- Rear wall of a robot's cabinet, standing on a steel deck.
- Datum: the deck (z = 0), the cabinet's middle (x = 0) and the wall's outer face.
- Side walls: inner faces 426.2 apart. The hood's rear edge meets this wall at z = 740, in the same plane.
- Deck: M6 threads at x = ±140, 22 mm outside the wall's outer face.
- The controller inside, 304 wide at its feet and 280 high, must come out through this wall.
- A service panel of 368 × 588, centred at z = 410, closes that way. Its six M4 screws lie at x = ±172, z = 167, 410 and 653.
- Connectors: M20 mains inlet at (−120, 70); M16 sockets at x = −25, 10 and 100, z = 60; M6 earth stud at (60, 90).
- Hands reach the outer edges.
- 500 a year.

A flat wall with many cut-outs and one foot suits 1.9 mm DC01 sheet, laser cut and folded once. It welds to the sides and hood.

The wall is 426.2 wide to fit between the sides. At the bottom it folds outward into a 36 mm lip, so its two deck screws can be driven from outside. Their holes are Ø7.6, which lets the welded cabinet find its threads.

The service opening is 320 × 540 with 10 mm corners. The controller's feet pass with 8 mm on each side, and the panel laps 24 mm all round. Six Ø5.4 holes take clinch nuts, as the sheet is too thin for M4 threads.

The connectors' holes lie below the opening, so their leads stay put when the panel is off. The lip's upper edge is broken by 0.3 mm along its length and at both ends, and so is the rim of the service opening, on both faces. Hands reach the lip, and lift the controller out through the opening: with only the lip's long edge broken, its ends and that rim would stay sharp from the laser. All this is brushed before folding, while each end of the lip is still one straight edge with the wall's side. The break therefore runs on up the wall's outer side edges, where the welds to the side walls cover it.

The model, in CadQuery:

```python
"""Cabinet back. It stands on the deck, z = 0, with its outer face at y = 740 and +y pointing out of the cabinet."""

import cadquery as cq

CLEARANCE = {2.5: 2.9, 3: 3.4, 4: 4.5, 5: 5.5, 6: 6.6, 8: 9, 12: 13.5}
CLINCH_HOLE = 5.4  # for an M4 clinch nut
SHEET_BREAK = 0.3  # on the cut edges that hands reach: the lip's, and the service opening's rim
RAIL_X = 140  # the deck screws lie this far to each side of the middle
CABINET_W = 430
CABINET_REAR = 740
SLOPE_Z = 790
SKIRT = 50
CABINET_LIP = 36
SHEET_T, BEND_R = 1.9, 3
OPENING = (320, 540)
DOOR_LAP = 24
OPENING_Z = 410
LINE_SOCKETS_X, LINE_SOCKETS_Z, LINE_SOCKET_M = (-25, 10, 100), 60, 16  # guards, conveyor and pallet sensors, pendant
MAINS_AT = (-120, 70)
BACK_STUD = (60, 90)
HOOD_W = CABINET_W - 2 * SHEET_T

LIP_SCREWS = [(side * RAIL_X, CABINET_REAR + CABINET_LIP - 14) for side in (1, -1)]
DOOR_SCREWS = [(side * (OPENING[0] + DOOR_LAP) / 2, OPENING_Z + k * OPENING[1] / 2) for side in (1, -1) for k in (-0.9, 0, 0.9)]


def on_back():
    """On the cabinet's back, with x across, y up and the normal pointing into the cabinet."""
    return cq.Workplane("XZ", origin=(0, CABINET_REAR, 0))


def back_holes(places, d):
    return on_back().pushPoints(places).circle(d / 2).extrude(SHEET_T)


# The bent sheet
back = (
    cq.Workplane("YZ")
    .moveTo(CABINET_REAR + CABINET_LIP, 0)
    .lineTo(CABINET_REAR + BEND_R, 0)
    .tangentArcPoint((CABINET_REAR - SHEET_T, SHEET_T + BEND_R), relative=False)
    .lineTo(CABINET_REAR - SHEET_T, SLOPE_Z - SKIRT)
    .lineTo(CABINET_REAR, SLOPE_Z - SKIRT)
    .lineTo(CABINET_REAR, SHEET_T + BEND_R)
    .tangentArcPoint((CABINET_REAR + BEND_R, SHEET_T), relative=False)
    .lineTo(CABINET_REAR + CABINET_LIP, SHEET_T)
    .close()
    .extrude(HOOD_W / 2, both=True)
)

# The lip that lies on the deck stands outside the cabinet: its cut edges are broken with a brush before folding.
# From the lip's ends the break runs on round the bend and up the wall's sides.
back = back.faces("|Z").faces(">Z[1]").edges("|Y or >Y").chamfer(SHEET_BREAK)

# The service opening
back = back.cut(on_back().center(0, OPENING_Z).rect(*OPENING).extrude(SHEET_T).edges("|Y").fillet(10))

# Breaks the service opening's rim on both faces, while it is still the only hole in the wall.
rim = cq.selectors.BoxSelector(
    (-OPENING[0] / 2 - 1, CABINET_REAR - SHEET_T - 1, OPENING_Z - OPENING[1] / 2 - 1),
    (OPENING[0] / 2 + 1, CABINET_REAR + 1, OPENING_Z + OPENING[1] / 2 + 1),
    boundingbox=True,
)
back = back.edges(rim).edges("not |Y").chamfer(SHEET_BREAK)

back = (
    back.cut(cq.Workplane("XY").pushPoints(LIP_SCREWS).circle((CLEARANCE[6] + 1) / 2).extrude(SHEET_T))
    .cut(back_holes([MAINS_AT], 20.5))
    .cut(back_holes([(x, LINE_SOCKETS_Z) for x in LINE_SOCKETS_X], LINE_SOCKET_M + 0.5))
    .cut(back_holes(DOOR_SCREWS, CLINCH_HOLE))
    .cut(back_holes([BACK_STUD], 6))
)

result = back
```
